Where two hollow beams of a cargo multicopter cross, this piece locates them to the plates above and below, around an M6 clamping bolt. The beam is 60 mm high with 2 mm walls and has 12 mm reamed holes through top and bottom. A 6 mm plate with 10 mm reamed holes lies on each face, and a further plate covers each of those, so nothing may stand out beyond 36 mm from the beam's mid-height. Each crossing has four bolts: two, 76 mm apart, in the beam that runs on as the arm, and two, 30 mm apart, in the beam that ends there. The motor sits 680 mm out on the arm, so play here is magnified. A motor's 28 N·m reaction puts about 370 N of shear on each sleeve of the wide pair, and up to 930 N on each of the close pair. The bolt must not crush the beam. We need 800 a year.

An M6 bolt in 6.6 mm holes can shift 0.3 mm each way. Over 76 mm that lets the motor wander at least 5 mm to either side, so the sleeve has to do the locating.

It is turned from 6061 bar. The body is 11.95 mm across for the beam's 12 mm holes, and the end spigots are 9.95 mm for the plates' 10 mm holes, which leaves 0.05 mm of play at each. A 6.6 mm bore passes the bolt.

The body is 59.6 mm long, 0.4 mm less than the beam's height. The bolt therefore clamps the beam first, and then the shoulders stop the plates before the tube can be crushed. The spigots end 35.3 mm from the middle, 0.7 mm inside the plates' outer faces, so they never hold the covering plates off. Chamfers lead each end into its holes. Bearing stress in a plate is only 930 / (10 x 5.3) = 18 MPa, at the close pair.

The part in build123d (millimetres):

```python
"""Sleeve. Dowels the beam to both packers. Its body is shorter than the beam is high: the bolt clamps the beam, and cannot crush it"""

from build123d import *

BEAM_H = 60
M6 = 6.6
SLIP = 0.05
SLEEVE_HOLE, PACKER_HOLE, SLEEVE_L, SLEEVE_SPIGOT = 12, 10, BEAM_H - 0.4, 5.5


def polygon(points, radius=0):
    """A polygon with rounded corners; a third number on a point is that corner's own radius."""
    with BuildSketch() as shape:
        with BuildLine():
            Polyline([tuple(p)[:2] for p in points], close=True)
        make_face()
        for p in points:
            if r := p[2] if isinstance(p, tuple) and len(p) > 2 else radius:
                fillet(shape.vertices().sort_by_distance(tuple(p)[:2])[0], r)
    face = shape.face()
    return face if face.normal_at().Z > 0 else -face


def turned(profile):
    """The section of a turned piece, from (radius, z) points."""
    return Plane.XZ * polygon(profile)


SLEEVE_END = SLEEVE_L / 2 + SLEEVE_SPIGOT
SLEEVE_HALF = [((PACKER_HOLE - SLIP) / 2 - 0.5, SLEEVE_END), ((PACKER_HOLE - SLIP) / 2, SLEEVE_END - 0.5), ((PACKER_HOLE - SLIP) / 2, SLEEVE_L / 2),
               ((SLEEVE_HOLE - SLIP) / 2 - 0.3, SLEEVE_L / 2), ((SLEEVE_HOLE - SLIP) / 2, SLEEVE_L / 2 - 0.3)]

with BuildPart() as sleeve:
    revolve(turned([(M6 / 2, 0), (M6 / 2, SLEEVE_END), *SLEEVE_HALF, (SLEEVE_HALF[-1][0], 0)]), Axis.Z)
    mirror(about=Plane.XY)

result = sleeve.part
```
